- Flexible link over the end joint of the little finger, between two rigid saddles of a hand exoskeleton. It must also stop the joint at the end of its range.
- Datum: the joint's axis. The link runs 13.8 mm above it.
- Under the link a flat steel tape, 1.5 mm thick, crosses the joint 11.4 mm above the axis. It pushes the outer saddle to bend the finger, and the link backs it.
- Each saddle has a passage 6.5 mm wide and 0.6 mm high, whose mouth lies over the joint when the finger is straight.
- A 1.5 mm pin crosses each passage 3 mm from its mouth. The outer saddle's pin holds the link fast; on the inner saddle's pin it must slide.
- The joint bends from 0 to 40° and back at every grasp.
- At the stop it may be pulled with up to 38 N.
- Free length inside the inner saddle: 19 mm.
- Quantity: 40 a year.

As the joint bends by 40°, the path above it grows by 13.8 × 0.698 = 9.6 mm. The link therefore has a round hole at the outer end and a slot at the inner end that gives this travel. The slot's far end then meets the pin and stops the joint. At the straight end it runs on by 0.5 mm, so the leaf doesn't stop the finger there.

The leaf is laser-cut from 301 spring steel, 0.1 mm thick. Bent to a 13.8 mm radius it sees 200,000 × 0.1 / (2 × 13.8) = 725 MPa; twice the thickness would double that. It is flat when free.

It is 6 mm wide, with 0.25 mm of play at each side, and 20.5 mm long. Hole and slot are 1.7 mm wide for the 1.5 mm pins. At 38 N the pin presses with 38 / (1.5 × 0.1) = 253 MPa. The corners are rounded to 1 mm, so they don't catch in the passages.

The part in FreeCAD (millimetres):

```python
"""Little end leaf, drawn with the joint bent by 9.6 degrees.

The origin is at the inner saddle's pin, halfway through the sheet. x runs across the leaf, y toward the joint and z away from the finger.
The joint's axis lies at y = 3.6, z = -13.8.
"""

import math
import FreeCAD as App
import Part
from FreeCAD import Vector

RANGE = 40
TAPE_HEIGHTS = (12.6, 11.4)
STROKE = 50
LEAF_WIDTH, LEAF_T, LEAF_HOLE, LEAF_END, LEAF_LIFT = 6, 0.1, 1.7, 2.5, 2.4  # the leaf lies this far above the tape
LEAF_CORNER = 1
SLOT_SPARE = 0.5  # a slot runs on past the straight joint
PIN_IN = 3  # from a saddle's end
LENGTH = 25
PUSHED = 12
LEAF_TRAVEL = round((TAPE_HEIGHTS[1] + LEAF_LIFT) * math.radians(RANGE), 1)


def sloped(y, z, angle):
    """A place in the finger's plane, with y falling by this angle."""
    return App.Placement(Vector(0, y, z), App.Rotation(Vector(1, 0, 0), -angle))


bend = RANGE * PUSHED / STROKE
slope = math.degrees(math.atan2(TAPE_HEIGHTS[0] - TAPE_HEIGHTS[1], LENGTH))
sliding = sloped(0, TAPE_HEIGHTS[0], slope) * sloped(LENGTH - PIN_IN, LEAF_LIFT, 0)


def fast_pin(bend):
    """The pin in the hole, seen from the pin in the slot."""
    pin = sloped(LENGTH, 0, bend).multVec(Vector(0, PIN_IN, TAPE_HEIGHTS[1] + LEAF_LIFT))
    return sliding.inverse().multVec(pin)


# From the pin in the slot to the pin in the hole: a straight, the largest bend that fits between the mouths, and a straight.
pin = fast_pin(bend)
angle = math.radians(bend - slope)
after = -pin.z / math.sin(angle)
before = pin.y - after * math.cos(angle)
radius = math.floor(min(before - PIN_IN, after - PIN_IN) / math.tan(angle / 2))
taken = radius * math.tan(angle / 2)
before, after = before - taken, after - taken

# The slot's far end stops the joint at the end of its range.
drawn_out = before + radius * angle + after - fast_pin(0).Length
tail = LEAF_END + LEAF_TRAVEL - drawn_out

# Places at the bend's centre, turned to its middle and to its end
halfway = sloped(before, -radius, math.degrees(angle / 2))
bent = sloped(before, -radius, math.degrees(angle))


def face_points(hand):
    """Along the upper (1) or the lower (-1) face of the sheet."""
    x, z = -LEAF_WIDTH / 2, hand * LEAF_T / 2
    return [
        Vector(x, -tail, z),
        Vector(x, before, z),
        halfway.multVec(Vector(x, 0, radius + z)),
        bent.multVec(Vector(x, 0, radius + z)),
        bent.multVec(Vector(x, after + LEAF_END, radius + z)),
    ]


a, b, c, d, e = face_points(1)
f, g, h, i, j = face_points(-1)
profile = Part.Wire([s.toShape() for s in (
    Part.LineSegment(a, b),
    Part.Arc(b, c, d),
    Part.LineSegment(d, e),
    Part.LineSegment(e, j),
    Part.LineSegment(j, i),
    Part.Arc(i, h, g),
    Part.LineSegment(g, f),
    Part.LineSegment(f, a),
)])
leaf = Part.Face(profile).extrude(Vector(LEAF_WIDTH, 0, 0))

# The edges through the sheet at its corners
corners = [edge for edge in leaf.Edges if edge.Length < 2 * LEAF_T]
leaf = leaf.makeFillet(LEAF_CORNER, corners)

# Slot
r = LEAF_HOLE / 2
start = LEAF_END - tail
end = start + LEAF_TRAVEL + SLOT_SPARE
outline = Part.Wire([s.toShape() for s in (
    Part.LineSegment(Vector(r, start, -1), Vector(r, end, -1)),
    Part.Arc(Vector(r, end, -1), Vector(0, end + r, -1), Vector(-r, end, -1)),
    Part.LineSegment(Vector(-r, end, -1), Vector(-r, start, -1)),
    Part.Arc(Vector(-r, start, -1), Vector(0, start - r, -1), Vector(r, start, -1)),
)])
slot = Part.Face(outline).extrude(Vector(0, 0, 2))

# Hole, square to the sheet
hole = Part.makeCylinder(
    r, 1,
    bent.multVec(Vector(0, after, radius - 0.5)),
    bent.Rotation.multVec(Vector(0, 0, 1)),
)

result = leaf.cut(slot).cut(hole)
Part.show(result)
```
